At the far end of a cable drum, a 15 × 28 × 7 ball bearing has to be held outside the reel's side plate with up to about 750 N of radial load. Measured outward from the plate's outer face, the bearing lies from −1.4 to 5.6 and must be free to move lengthwise, together with the shaft, against a wave washer 1.4 high. Three M4 screws come through the plate on a 72 mm circle, 120 degrees apart. The shaft ends at 5.6 with an 8 mm hexagon socket, which a hand crank must reach from outside; otherwise a blanking plug for a 12 mm hole in a 3 mm wall keeps rain and dirt out. 150 a year.

The part is round about the shaft, so it is turned from aluminium 6061-T6, with the bearing seat bored in the same chucking as the face that meets the plate. That keeps the bearing square to the drum.

The seat is 28.01 across and 7 deep. The bearing fills 5.6 of it and the washer the rest. Pressure on the seat is 750 / (28 × 5.6) = 4.8 MPa, so no steel insert is needed. Behind it a 24 mm bore leaves a shoulder for the washer and room beyond the shaft's end.

A floor of 3 mm closes the cup, and its 12 mm hole passes the hexagon key, 9.2 over its corners, and takes the plug. At 84 mm outside, 4 mm of metal remains beyond the M4 threads. These run through the whole 14 mm, which makes them easy to tap.

CAD program (CadQuery, mm):

```python
"""Bearing cup. Its closed outer end is at z = 0; the face at z = 14 meets the plate."""

import cadquery as cq

CRANK_HOLE = 12
CUP_FLOOR = 3
CUP_D = 84
CUP_T = 14

cup = cq.Workplane("XY").circle(CUP_D / 2).extrude(CUP_T).edges("%CIRCLE").chamfer(0.5)

# H7, for a 6902 bearing.
cup = cup.faces(">Z").workplane().hole(2 * 14.005, 7)
cup = cup.faces(">Z").edges(cq.selectors.RadiusNthSelector(0)).chamfer(0.4)

cup = cup.faces(">Z").workplane().hole(2 * 12, CUP_T - CUP_FLOOR)
cup = cup.faces(">Z").workplane().hole(CRANK_HOLE)
cup = cup.faces(">Z").workplane().polarArray(36, 90, 360, 3).hole(4)

result = cup
```
